End cap of a robot joint's motor. It carries the rotor's two bearings inside, and a holding brake and encoder outside.

- Datum: the motor housing's end face, 84 mm across; heights count outward.
- Housing bore: 70.05 mm. Windings and leads reach up to -2 mm.
- Bearings: two of 10 x 19 x 5 mm, at -17.5 to -12.5 and -5 to 0.
- The rotor's hub turns round the inner bearing with a 34 mm bore; its floor is at -18.5.
- Four M3 screws on a 78 mm circle, at 45 degrees, pass through into the gear case.
- Brake: 56 mm across, seated at +2.5, three M2.5 screws on a 50 mm circle at 60, 180 and 300 degrees; 1.3 N m.
- Encoder posts: two M2.5 at x = -8, y = ±31, seated at +3.5.
- 3,000 rpm, dry. 600 a year.

Nearly every face is round and must run true to the bearings, so the cap is turned from 6061-T6 and then drilled.

Both bearings sit in a central boss that dips into the hollow rotor, so they add no length behind the motor. The boss is 25 mm across: 3 mm of wall round the bearings, and 4.5 mm clear of the hub's bore. The seats are 18.99 mm, 0.01 tight. A 17 mm bore between them leaves a shoulder 7.5 mm long, against which each outer ring stops from its own end.

A spigot of 70.02 mm centres the cap in the housing. It is only 1.3 mm long, so it stays clear of the leads.

The flange is 3.5 mm thick, with a recess 1 mm deep and 56.2 mm wide that centres the brake. With the spigot behind them, the brake's threads still have 3.8 mm of metal. The brake loads each screw with only 1.3 / (3 x 0.025) = 17 N.

CAD program (build123d, mm):

```python
"""Motor cap. z points outward, and the motor housing's end face, from which the brief counts heights, lies at z = 66.5."""

import math
from build123d import *

HOUSING_R = 42
HOUSING_TOP = 66.5
CAP_TOP = 70
STATOR_D = 70
BALL_ZS = (49, 61.5)
BALL_W = 5
BALL_SEAT = 18.99
BRAKE_Z = 69
BRAKE_D = 56
CLEARANCE = {2: 2.4, 2.5: 2.9, 3: 3.4, 4: 4.5, 5: 5.5, 6: 6.6, 8: 9}
HANG = (Align.CENTER, Align.CENTER, Align.MAX)
UP = Vector(0, 0, 1)
LEFT = Vector(1, 0, 0)
REAR = Vector(0, 1, 0)


def sin(angle):
    return math.sin(math.radians(angle))


def cos(angle):
    return math.cos(math.radians(angle))


def polar(radius, angle):
    return radius * cos(angle), radius * sin(angle)


def circle(diameter, count, start=0):
    return [polar(diameter / 2, start + k * 360 / count) for k in range(count)]


def grid(xs, ys):
    return [(x, y) for x in xs for y in ys]


def both(offset, about=0):
    return about - offset, about + offset


HOUSING_HOLES = circle(78, 4, 45)
BRAKE_HOLES = circle(50, 3, 60)
ENCODER_HOLES = grid([-8], both(31))
CAP_TURN = ([(12.5, BALL_ZS[0]), (12.5, HOUSING_TOP - 1.3), (STATOR_D / 2 + 0.01, HOUSING_TOP - 1.3), (STATOR_D / 2 + 0.01, HOUSING_TOP), (HOUSING_R, HOUSING_TOP), (HOUSING_R, CAP_TOP)],
            [(BALL_SEAT / 2, BALL_ZS[0]), (BALL_SEAT / 2, BALL_ZS[0] + BALL_W), (8.5, BALL_ZS[0] + BALL_W), (8.5, BALL_ZS[1]), (BALL_SEAT / 2, BALL_ZS[1]), (BALL_SEAT / 2, BRAKE_Z),
             (BRAKE_D / 2 + 0.1, BRAKE_Z), (BRAKE_D / 2 + 0.1, CAP_TOP)])
GROOVE_W = 1.1
LEAD_IN = 0.3


def facing(origin, way, x_dir=None):
    """A place whose z points that way."""
    return Plane(origin, x_dir or (REAR if abs(Vector(way).X) > 0.9 else LEFT), way).location


def spots(points, level, way=UP):
    """Places on a face that looks along an axis, at that level; the points give the two other coordinates in order."""
    axis = [abs(v) for v in way].index(1)
    return [facing((*p[:axis], level, *p[axis:]), way) for p in points]


def holes(places, diameter, depth):
    with Locations(*places):
        Cylinder(diameter / 2, depth, align=HANG, mode=Mode.SUBTRACT)


def clear(places, size, depth):
    holes(places, CLEARANCE[size], depth)


def outline(points, radius=0, plane=Plane.XY):
    """A polygon with rounded corners; a third number gives a corner its own radius."""
    with BuildSketch(plane) as sketch:
        turn = sum(a[0] * b[1] - a[1] * b[0] for a, b in zip(points, [*points[1:], points[0]]))
        Polygon(*[p[:2] for p in (points if turn > 0 else points[::-1])], align=None)
        for p in points:
            if r := (p[2] if len(p) > 2 else radius):
                fillet(sketch.vertices().sort_by_distance((*p[:2], 0))[0], r)
    return sketch.sketch


def turned_outline(outside, bore):
    """The half section of a turned piece, with a lead-in chamfer on every outside corner."""
    loop = [*outside, *(bore[::-1] or [(0, outside[-1][1]), (0, outside[0][1])])]
    points = []
    for before, corner, after in zip([loop[-1], *loop], loop, [*loop[1:], loop[0]]):
        a, b = Vector(corner) - Vector(before), Vector(after) - Vector(corner)
        if corner[0] and a.cross(b).Z > 0:
            points += [tuple(Vector(corner) + way.normalized() * LEAD_IN)[:2] for way in (-a, b)]
        else:
            points.append(corner)
    return points


def spun(points, radius=0, mode=Mode.ADD):
    revolve(outline(points, radius, Plane.XZ), Axis.Z, mode=mode)


def ring(outer, bore, z0, z1, mode=Mode.ADD):
    spun([(bore / 2, z0), (outer / 2, z0), (outer / 2, z1), (bore / 2, z1)], mode=mode)


def turned(outside, bore, grooves=()):
    spun(turned_outline(outside, bore))
    for diameter, z in grooves:
        ring(diameter + 1.4, diameter, z, z + GROOVE_W, Mode.SUBTRACT)


with BuildPart() as cap:
    turned(*CAP_TURN)
    clear(spots(HOUSING_HOLES, CAP_TOP), 3, 5)
    holes(spots(BRAKE_HOLES + ENCODER_HOLES, CAP_TOP), 2.5, 8)

result = cap.part
```
